Small switches keep a satellite's battery cut off until it is released, and this bracket holds one of them behind the plunger or pin that presses its button. With the seat face as datum and the button's line as x 0, the switch is 12.8 mm wide, 6.5 high and 5.8 thick, centred at x 1.5, with its top 0.3 mm below the seat, its two 2 mm mounting holes 5.3 below it at x -1.75 and 4.75, and its legs leaving at the back; M2 threads in the seat are at x ±11.5; and across the thickness there are 2.95 mm from the button's line to a cover and 5.2 to the boxes on the other side. The button's force is about 1.5 N, launch gives 42 g, and eight brackets are needed a year.

The forces are small; what counts is that the button stands at the right height, since the switch trips within a short stroke. Two pins in 2.05 mm holes therefore set the switch's position, and glue only secures it.

The bracket is a block of 6061-T6, milled and black anodised, 29 mm long and 9 deep. A slot 13.2 mm wide runs right through it from seat to back, so the button comes out at one end and the legs at the other. One side of the slot is open to insert the switch; the other keeps a 2 mm wall for the pins.

The block stops 0.1 mm short of the switch's open face, which keeps it off the cover. With the screw holes on the button's line, the switch itself would have only 0.05 mm there, and the 2.2 mm holes let the bracket shift by 0.1, so the switch could press on the cover by 0.05. The holes therefore lie 0.1 mm nearer the cover than the button's line, which sets bracket and switch that much toward the boxes. However the bracket shifts, at least 0.05 mm is left at the cover and 0.1 at the boxes; the button stands up to 0.2 mm aside, still behind its plunger or pin. Its M2 screws run through the full 9 mm, with 2.3 mm of metal between the nearer hole and the slot.

CAD program (OpenSCAD, mm):

```openscad
// Switch bracket. y = 0 is its seat, and the y axis the line of the switch's button.

$fn = 96;

GAP = 0.1;
CLEAR = 2.2;  // M2, ISO 273, fine
SWITCH = [12.8, 6.5, 5.8];
SWITCH_PITCH = 6.5;
BUTTON_X = -1.5;
BUTTON_FREE = 7.2;
BUTTON_PROUD = 1.9;
BRACKET = [29, 9];
BRACKET_WALL = 2;
BRACKET_SCREW = 11.5;
BRACKET_PIN_HOLE = 2.05;
SIDES = [-1, 1];
eps = 0.01;

BRACKET_PINS = [for (i = SIDES) [i * SWITCH_PITCH / 2 - BUTTON_X, BUTTON_PROUD - BUTTON_FREE]];
BRACKET_Z = [-SWITCH[2] / 2 - BRACKET_WALL, SWITCH[2] / 2 - GAP];

// A hole down from z = 0.
module drill(d, depth) {
    translate([0, 0, -depth - eps])
        cylinder(d = d, h = depth + 2 * eps);
}

module holes(d, places) {
    for (p = places)
        translate(p)
            circle(d = d);
}

// A rectangle between two x and two y.
module span(x, y, radius) {
    offset(r = radius)
        offset(delta = -radius)
            translate([x[0], y[0]])
                square([x[1] - x[0], y[1] - y[0]]);
}

module bracket() {
    difference() {
        translate([0, 0, BRACKET_Z[0]])
            linear_extrude(BRACKET_Z[1] - BRACKET_Z[0])
                difference() {
                    span([-BRACKET[0] / 2, BRACKET[0] / 2], [-BRACKET[1], 0], 0.5);
                    holes(BRACKET_PIN_HOLE, BRACKET_PINS);
                }

        translate([-BUTTON_X, 0, 0])
            cube([SWITCH[0] + 4 * GAP, 3 * BRACKET[1], SWITCH[2]], center = true);

        // off the button's line, to keep the switch off the cover
        for (i = SIDES)
            translate([i * BRACKET_SCREW, 0, GAP])
                rotate([-90, 0, 0])
                    drill(CLEAR, BRACKET[1]);
    }
}

bracket();
```
